Under a small quadcopter hangs a battery that pilots change by hand every few minutes. This part holds it and is what the craft stands on. Datum: floor below the craft's centre, z up, nose toward -y.

- Frame underside: flat, at z = 12.2. Two M2 screws at y = ±18.03 come from below; their heads, 4 mm across and 1.6 mm high, bear at z = 11.2.
- Cell: 18 x 60 x 6.8 mm, 12 g, centred on y = -2, underside at z = 2, with 0.5 mm pads on top. Two rubber bands, 1.5 mm thick, press it up.
- XT30 socket, 11 x 5.2 x 10.2 mm, two 1.8 mm leads 5 mm apart. They come down from the board at x = 13 to 15, y = 3 to 6. Plugging and unplugging takes 15 N, none of which may reach the board. A 2.5 x 1 mm cable tie is available.
- Cable ties fore and aft need access from below, 22.1 to 29.6 mm from the centre, 4.9 mm wide.
- A USB plug, 8.5 x 10.6 mm, turned 45 degrees, passes at (0, 4.3) with the cell out.
- Storage at 55 °C; 100 a year.

The shape hangs from a flat roof, so I print it in PETG, roof down; posts and clip then rise without support.

The roof is 2.9 mm thick, down to the pads, with the screw heads sunk in it clear of the cell. It is a ring round the USB plug's way, with a tongue fore and aft and windows for the ties.

Four posts and two end stops locate the cell with 0.3 mm on each side. The posts and the tail are the feet. Each post has a neck above a flared toe, so a band hooks on from outside, pulls the cell upward and stays off the floor.

The socket lies across the tail, behind the rear stop, in a clip with a 1 mm sprung wall and a 0.4 mm barb. A shoulder at its end takes the push. The shoulder runs on as a web with a tunnel, where the tie binds both leads and takes the pull. As 15 N acts sideways at the very end, the rear tongue is 13.4 mm wide against 8.2 mm at the front, with 4 mm fillets at its root.

CAD program (CadQuery, mm):

```python
"""Battery cradle. Its feet stand on z = 0, and the front and rear stack screws draw its roof against the frame"""

import math
import cadquery as cq

board_pitch = 25.5  # whoop standard: 25.5 square, turned 45 degrees
stack_radius = board_pitch / math.sqrt(2)
node_radius = 24.5  # guard legs from the centre
battery_length = 60
battery_width = 18
battery_height = 6.8
battery_y, battery_z = -2, 2
band_cord = 1.5
plug_width, plug_height, plug_pitch, plug_key = 5.2, 10.2, 5, 1.3  # XT30, on edge, without its contacts
socket_length = 11
cradle_roof, cradle_pad, cradle_play = 2.9, 1, 0.3
grip_thickness = 0.5
cradle_rail, cradle_bar = 1.8, 2
tongue_width, tongue_gap = 8.2, 5.4
foot_y, foot_width = 11, 5
foot_root, foot_neck, foot_flare, neck_z = 3, 2, 2.4, 4.6  # a band is hooked round the neck, above the flare
stop_thickness, stop_depth, rear_stop_width = 2.4, 4.5, socket_length
clip_width, clip_wall, clip_barb = socket_length, 1, 0.4
shoulder = 1.2  # it stands this far beyond the socket's end, and laps it by as much
tail_width, tail_blend = socket_length + 2 * shoulder, 4  # the rear tongue bears the push and pull of the battery plug
lead_tie_x, lead_web, lead_web_end = 10, 2, 12.5  # a tie binds the socket's leads to a web, just past their solder cups
foot_x = battery_width / 2 + cradle_play
clip_y = battery_y + battery_length / 2 + cradle_play + stop_thickness
tie_width = 2.5
tie_head_height = 3.9
tie_bar = 2.2  # the bars that a guard tie goes round
tie_slot = 1.3
tie_room = 0.15
frame_z = battery_z + battery_height + grip_thickness + cradle_roof
stack_hole = 2.3
toe_wall = 1
toe_end = node_radius + tie_bar / 2 + tie_head_height + tie_room + toe_wall
battery_wire = 1.8
socket_z, lead_span = frame_z - cradle_pad - plug_height / 2, plug_pitch + battery_wire  # the battery socket's middle, and the height over its two leads

front, rear = (battery_y + way * (battery_length / 2 + cradle_play) for way in (-1, 1))
half_length, cell_top, clip_top = foot_y + foot_width / 2, frame_z - cradle_roof, frame_z - cradle_pad

# Roof: a ring round the USB plug's way, and a tongue fore and aft
roof = cq.Workplane("XY", origin=(0, 0, cell_top))
tongue = roof.moveTo(0, battery_y).rect(tongue_width, rear - front + 2 * stop_thickness).extrude(cradle_roof)
tail = roof.moveTo(0, clip_y / 2).rect(tail_width, clip_y).extrude(cradle_roof)
opening = roof.rect(2 * foot_x, 2 * (half_length - cradle_bar)).extrude(cradle_roof).edges("|Z").fillet(1)
cradle = (
    roof.rect(2 * (foot_x + cradle_rail), 2 * half_length)
    .extrude(cradle_roof)
    .union(tongue)
    .union(tail)
    .edges("|Z")
    .filter(lambda e: abs(abs(e.Center().x) - tail_width / 2) < 0.01 and abs(e.Center().y - half_length) < 0.01)
    .fillet(tail_blend)
    .cut(opening)
)

# Posts, with a neck for the band and a flared foot
neck, toe = foot_x + foot_neck, foot_x + foot_neck + foot_flare
post = (
    cq.Workplane("XZ")
    .polyline([
        (foot_x, frame_z), (foot_x, 1), (foot_x + 0.6, 0), (toe - 1.2, 0), (toe, 1.2),
        (toe, neck_z - foot_flare), (neck, neck_z), (neck, neck_z + band_cord),
        (foot_x + foot_root, cell_top), (foot_x + foot_root, frame_z),
    ])
    .close()
    .extrude(foot_width / 2, both=True)
)
for y in (-foot_y, foot_y):
    placed = post.translate((0, y, 0))
    cradle = cradle.union(placed).union(placed.mirror("YZ"))

# Stops for the cell's ends; the rear one is also a wall of the socket's clip
front_stop = (
    cq.Workplane("XY", origin=(0, front - stop_thickness, cell_top - stop_depth))
    .box(tongue_width, stop_thickness, stop_depth, centered=(True, False, False))
    .faces(">Y").edges("<Z").chamfer(0.6)
)
rear_stop = (
    cq.Workplane("XY", origin=(0, rear, 0))
    .box(rear_stop_width, stop_thickness, frame_z, centered=(True, False, False))
    .faces("<Y").edges("<Z").chamfer(0.6)
)
cradle = cradle.union(front_stop).union(rear_stop)

# Clip for the battery socket: a sprung wall with a barb, and a shoulder that the plug is pushed against
wall, catch = clip_y + plug_width, clip_top - plug_height + plug_key
clip = (
    cq.Workplane("YZ")
    .polyline([
        (clip_y, frame_z), (clip_y, clip_top), (wall, clip_top), (wall, catch),
        (wall - clip_barb, catch - clip_barb), (wall - clip_barb, catch - 2 * clip_barb),
        (wall + 0.2, 0), (wall + clip_wall, 0), (wall + clip_wall, frame_z),
    ])
    .close()
    .extrude(clip_width / 2, both=True)
)
plug_stop = cq.Workplane("XY", origin=(socket_length / 2, rear, 0)).box(
    shoulder, stop_thickness + shoulder, frame_z, centered=False
)
cradle = cradle.union(clip).union(plug_stop)

# The shoulder runs on as a web, with a tunnel for the tie that holds the socket by its leads when the plug is pulled
web_y = clip_y + shoulder - lead_web
web = cq.Workplane("XY", origin=(socket_length / 2, web_y, socket_z - lead_span / 2)).box(
    lead_web_end - socket_length / 2, lead_web, frame_z - socket_z + lead_span / 2, centered=False
)
tunnel = cq.Workplane("XY", origin=(lead_tie_x, web_y, socket_z + lead_span / 2)).box(
    tie_width + 0.5, lead_web, tie_slot, centered=(True, False, False)
)
cradle = cradle.union(web).cut(tunnel)

# The screws' heads lie sunk, clear of the cell; the guard ties pass through windows
window, window_end = node_radius - tie_bar / 2 - tie_slot, toe_end - toe_wall
screws = cq.Workplane("XY").rarray(1, 2 * stack_radius, 1, 2).circle(stack_hole / 2).extrude(frame_z)
recesses = (
    cq.Workplane("XY")
    .rarray(1, half_length + node_radius, 1, 2)
    .rect(tongue_gap, node_radius - half_length)
    .extrude(clip_top)
)
windows = (
    cq.Workplane("XY")
    .rarray(1, window + window_end, 1, 2)
    .rect(tongue_gap, window_end - window)
    .extrude(frame_z)
)
result = cradle.cut(screws).cut(recesses).cut(windows)
```
